- Sets the rest position of a piezo drive by pushing on the capped end of its stack. A lever multiplies every error six to seven times, so about 1 µm of advance per degree is wanted.
- Datum: the contact point, on the screw's axis.
- Ahead: a hardened cup, radius 5.5 mm, with its rim 0.4 mm high.
- Behind: an M3 × 0.35 thread that starts 4.5 mm from the datum. A brass lock screw presses on this screw's side 7.5 mm from the datum.
- Stack lengths vary by 0.2 mm.
- It is turned in place under 430 N by a 1.5 mm bar from the side, which has room for only a short swing.
- Peak thrust 750 N, dry.
- Room round the axis: 8 mm across.
- 1,600 a year.

At 0.35 mm pitch, one degree advances the screw 0.97 µm, which meets the wish directly.

The tip is a polished crown of 5 mm radius, slightly tighter than the cup, so it touches at the middle and not on the rim. A 7 mm head carries four cross holes of 1.5 mm. They give eight openings, 45° apart, so a short swing of the bar always finds the next one.

The head ends 3.7 mm from the contact, which leaves 0.8 mm to the nut for differences in stack length. Behind it comes a 2.5 mm thread relief, the slimmest part of the shank: 750 / 4.9 = 153 MPa. Where the holes cross, 1.45 mm of metal is left under the crown's tip; that spot is to be tested. Behind the holes the wall is thinner still, 0.75 mm, and the whole thrust crosses it from the outer part of the head to the shank: 750 / (π × 2.5 × 0.75) = 127 MPa in shear, and several hundred more in bending. It is to be tested too, at 750 N. The thread runs from 4.8 to 9.7 mm, so the lock screw bears on it.

Turned from 17-4PH, cross-drilled, then aged to 42 HRC: this ageing hardly changes the size, so the fine thread can be cut first.

The model, in CadQuery:

```python
"""Zero screw."""

import math

import cadquery as cq

EDGE = 0.3
CAP_D = 7
ZERO_L = 6
ZERO_HEAD = 3
CROWN_R = 5
CROWN_H = 0.7
BAR_HOLE = 1.5
RELIEF_D = 2.5
RELIEF_L = 1.1
BAR_Y = CROWN_H + ZERO_HEAD / 2

shoulder = CROWN_H + ZERO_HEAD
crown_angle = math.acos((CROWN_R - CROWN_H) / CROWN_R)

screw = (
    cq.Workplane("XZ")
    .moveTo(0, 0)
    .threePointArc(
        (CROWN_R * math.sin(crown_angle / 2), CROWN_R * (1 - math.cos(crown_angle / 2))),
        (CROWN_R * math.sin(crown_angle), CROWN_H),
    )
    .lineTo(CAP_D / 2, CROWN_H)
    .lineTo(CAP_D / 2, shoulder)
    .lineTo(RELIEF_D / 2, shoulder)
    .lineTo(RELIEF_D / 2, shoulder + RELIEF_L)
    .lineTo(3 / 2, shoulder + RELIEF_L)
    .lineTo(3 / 2, shoulder + ZERO_L)
    .lineTo(0, shoulder + ZERO_L)
    .close()
    .revolve(360, (0, 0, 0), (0, 1, 0))
    .faces(">Z")
    .edges()
    .chamfer(EDGE)
)

bar = cq.Workplane("YZ", origin=(0, 0, BAR_Y)).circle(BAR_HOLE / 2).extrude(CAP_D, both=True)
for n in range(4):
    screw = screw.cut(bar.rotate((0, 0, 0), (0, 0, 1), 45 * n))

result = screw
```
